A mower's control panel senses rain by the current between two metal pins. This part holds the pins in the panel.

- Datum: centre of the panel's hole, on the outer face; z outward, y along the hole's length.
- The polycarbonate panel is 3 mm thick. Its hole is 14.4 x 20.4 mm at the face, with 3.2 mm corners, and 0.1 mm smaller at the back.
- Two stainless pins, 2 mm across and 10 mm long, stand at y = ±3.5 and reach from z = -7.5 to 2.5. They are wired from behind.
- A circuit board lies at z = -13.4.
- The room behind must stay dry under a strong water jet (IP66).
- A thumb may press on it from outside.
- It must insulate the pins from each other, and last outdoors.
- Yearly need: 100,000.

Water must bridge the pins only on the outside, so the carrier has to be an insulator and seal at every joint. I mould it in ASA, which insulates and stands sun and rain.

A plug of 14 x 20 mm fills the hole with 0.15 to 0.25 mm of play all round, and ends 0.4 mm below the panel's face. Behind the panel a flange of 18 x 24 mm, 1.5 mm thick, gives a ledge nearly 2 mm wide. The adhesive sits on this ledge and makes the seal. A thumb could push the part inward, so the bond carries that load.

The pins are glued into two 2.1 mm holes. The material round them is 4.1 mm deep, which holds them upright and gives the glue a long path against water. They stand 5 mm apart, face to face. The part is drafted and needs no slide.

The part in build123d (millimetres):

```python
"""Rain insert."""

import math
from build123d import *

WALL = 3
DRAFT = 1
RAIN_SIZE = (14, 20, 3)
RAIN_PINS = 3.5


def lean(height, degrees=DRAFT):
    """What a drafted face gains over its height."""
    return abs(height) * math.tan(math.radians(degrees))


def rect(length, width, radius=0, at=(0, 0)):
    return [(at[0] + a * length / 2, at[1] + b * width / 2, radius) for a, b in ((-1, -1), (1, -1), (1, 1), (-1, 1))]


def outline(corners, z=0, grow=0, on=Plane.XY):
    """The face inside corners (x, y) or (x, y, radius), counter-clockwise, grown by so much on every side."""
    points, stops = [Vector(c[0], c[1], z) for c in corners], []
    for k, point in enumerate(points):
        a, b = (point - points[k - 1]).normalized(), (points[(k + 1) % len(points)] - point).normalized()
        turn = math.atan2(a.cross(b).Z, a.dot(b))
        out = Vector(a.Y + b.Y, -a.X - b.X).normalized()
        point += out * (grow / math.cos(turn / 2))
        radius = max(corners[k][2] + math.copysign(1, turn) * grow, 0.3) if corners[k][2:] and corners[k][2] else 0
        back = radius * math.tan(abs(turn) / 2)
        stops.append((point - a * back, point - out * math.copysign(radius / math.cos(turn / 2) - radius, turn), point + b * back, radius))
    edges = []
    for k, (start, middle, end, radius) in enumerate(stops):
        edges += [Edge.make_three_point_arc(start, middle, end)] if radius else []
        edges.append(Edge.make_line(end, stops[(k + 1) % len(stops)][0]))
    return on * Face(Wire(edges))


def block(corners, root, tip, grow=0, draft=DRAFT, on=Plane.XY):
    """A drafted prism: its outline, grown by grow, lies at root, and it narrows toward tip."""
    if not draft:
        return Solid.extrude(outline(corners, root, grow, on), on.z_dir * (tip - root))
    ends = outline(corners, root, grow, on), outline(corners, tip, grow - math.copysign(lean(tip - root, abs(draft)), draft), on)
    return Solid.make_loft([face.outer_wire() for face in ends], ruled=True)


def pin(at, d, root, tip, draft=DRAFT, on=Plane.XY):
    """A round post or core of diameter d at its tip, wider toward its root."""
    plane = Plane(on.from_local_coords((at[0], at[1], root)), z_dir=on.z_dir * math.copysign(1, tip - root))
    return Solid.make_cone(d / 2 + lean(tip - root, draft), d / 2, abs(tip - root), plane) if draft else Solid.make_cylinder(d / 2, abs(tip - root), plane)


def bore(at, d, z0, z1, on=Plane.XY):
    return pin(at, d, z0, z1, 0, on)


with BuildPart() as insert:
    add(block(rect(*RAIN_SIZE), -WALL, -0.4))
    add(block(rect(*RAIN_SIZE), -WALL, -WALL - 1.5, 2))
    add([bore((0, side * RAIN_PINS), 2.1, -6, 0) for side in (-1, 1)], mode=Mode.SUBTRACT)

result = insert.part
```
